If the end switch of our telescopic arm fails, something solid has to end the stroke. That is this piece's only job.

It sits inside a rectangular aluminium tube, on the tube's floor. The inside is 47 mm wide and the floor is 2 mm thick, with one 6.6 mm hole on its centre line; use that hole as datum. The sliding carriage must be stopped when its flat front face is 6 mm short of the hole's axis. The carriage fills the tube's width. The inner tube that it pushes passes 29.5 mm above the floor and must not be touched.

The drive can push with 700 N at its peak. The place is dry and closed, and can be reached only from the tube's end. Make 100 a year.

A plain block is enough: 6061-T6 flat bar, sawn to 44 mm and tapped M6. It is 12 mm thick along the stroke, so with its thread in the middle the face stands exactly 6 mm before the hole's axis.

At 20 mm high it meets the carriage over a broad face and stays 9.5 mm below the inner tube. One screw from below holds it. If 700 N act at half height, the moment is 7 N m; over the 6 mm to the block's edge the screw sees about 1.2 kN, which an M6 carries easily.

With 1.5 mm to each wall the tube would let so short a block turn, so the screw's grip has to keep it square. The carriage's flat face pushes evenly on both sides of the screw.

The part in CadQuery (millimetres):

```python
"""Slide stop. Ends the slide's stroke.

X runs along the stroke, Y up. The axis of the hole in the tube's floor is at X = 308, Z = 0; the floor is at Y = -48.5.
"""

import cadquery as cq

BOOM_SIZE = (76, 51)
BOOM_WALL = 2
BOOM_DROP = 12.5
STROKE = 300

SLIDE_STOP_SCREW = [(0, STROKE + 8)]

floor = -BOOM_DROP - BOOM_SIZE[0] / 2 + BOOM_WALL
width = BOOM_SIZE[1] - 2 * (BOOM_WALL + 1.5)

stop = (
    cq.Workplane("ZX", origin=(0, floor, 0))
    .pushPoints(SLIDE_STOP_SCREW)
    .rect(width, 12)
    .extrude(20)
    .pushPoints(SLIDE_STOP_SCREW)
    .circle(6 / 2)
    .cutThruAll()
)

result = stop
```
